People hold a hand under this part and receive a squirt of alcohol sanitiser. It joins a hose fitting, a nozzle and a hand sensor, and hangs on a steel yoke. Five a year.

Use the jet's direction as "forward" and one centre line as datum. The yoke's flat base, 1.5 mm thick, lies on the back from 3.5 mm below the centre line to 9.5 mm above it, with holes for M3 screws on the centre line and 6 mm above it. Hose fitting (behind) and nozzle (in front) have M5 studs, up to 7 mm long, and lie in line 8 mm below the centre line. The sensor is a potted cylinder, 10 mm in diameter and 7 mm long, with an 11 mm rim. It looks forward from 4.5 mm above the centre line. Its lead leaves upward, and its plug is 5.5 x 3.2 mm.

Knocks reach 30 N, at worst 41 mm ahead of the back. Keep it within 35 mm diameter and 35 mm length.

One solid body can be sanitiser passage, sensor seat and mount at once. A turned aluminium cylinder, 26 mm in diameter and 25 mm long, holds all three and leaves 2.5 mm of wall outside the nozzle's thread, thinning to 0.5 mm at the front chamfer.

The passage is a straight 4.2 mm hole, tapped M5 for 8 mm at each end. The sensor's seat is 10.1 mm wide and 10 mm deep, which leaves 3 mm behind it for the lead. A 6.5 mm hole in the top just passes the plug, whose diagonal is 6.4 mm.

The yoke's screws get 6 mm of M3 thread. A 30 N knock at 41 mm is 1.2 N·m and pulls the upper screw with about 115 N, which such a thread holds easily. The drilled holes end 6 mm short of the sensor's seat.

The front edge is chamfered 2 mm for hands. The body is anodised dark.

CAD program (FreeCAD, mm):

```python
"""Head. Runs along z from its back; y is its top."""

import FreeCAD as App
import Part
from FreeCAD import Vector

AFT = Vector(0, 1, 0)
HEAD_D = 26
HEAD_L = 25
HEAD_CHAMFER = 2
HEAD_PORT = -8
HEAD_THREAD, YOKE_THREAD, YOKE_DRILL = 8, 6, 9
EYELET_D = 10
EYELET_Y = 4.5
EYELET_SEAT = 10
EYELET_PLAY = 0.1
HEAD_HOLE_Z = 18.5
HEAD_LEAD_HOLE = 6.5
YOKE_RISE = 3
YOKE_SCREWS = (YOKE_RISE - 3, YOKE_RISE + 3)


head = Part.makeCylinder(HEAD_D / 2, HEAD_L)
head = head.makeChamfer(HEAD_CHAMFER, [e for e in head.Edges if e.CenterOfMass.z > HEAD_L - 0.01])
head = head.cut(Part.makeCylinder(2.1, HEAD_L, Vector(0, HEAD_PORT, 0)))
for z in (0, HEAD_L - HEAD_THREAD):  # M5 ports
    head = head.cut(Part.makeCylinder(2.5, HEAD_THREAD, Vector(0, HEAD_PORT, z)))
for y in YOKE_SCREWS:
    head = head.cut(Part.makeCylinder(1.5, YOKE_THREAD, Vector(0, y, 0)))
    head = head.cut(Part.makeCylinder(1.25, YOKE_DRILL, Vector(0, y, 0)))
# the hand sensor's seat
head = head.cut(
    Part.makeCylinder((EYELET_D + EYELET_PLAY) / 2, EYELET_SEAT, Vector(0, EYELET_Y, HEAD_L - EYELET_SEAT))
)
# its lead leaves at the top
head = head.cut(Part.makeCylinder(HEAD_LEAD_HOLE / 2, HEAD_D / 2, Vector(0, EYELET_Y, HEAD_HOLE_Z), AFT))

result = head.removeSplitter()
Part.show(result)
```
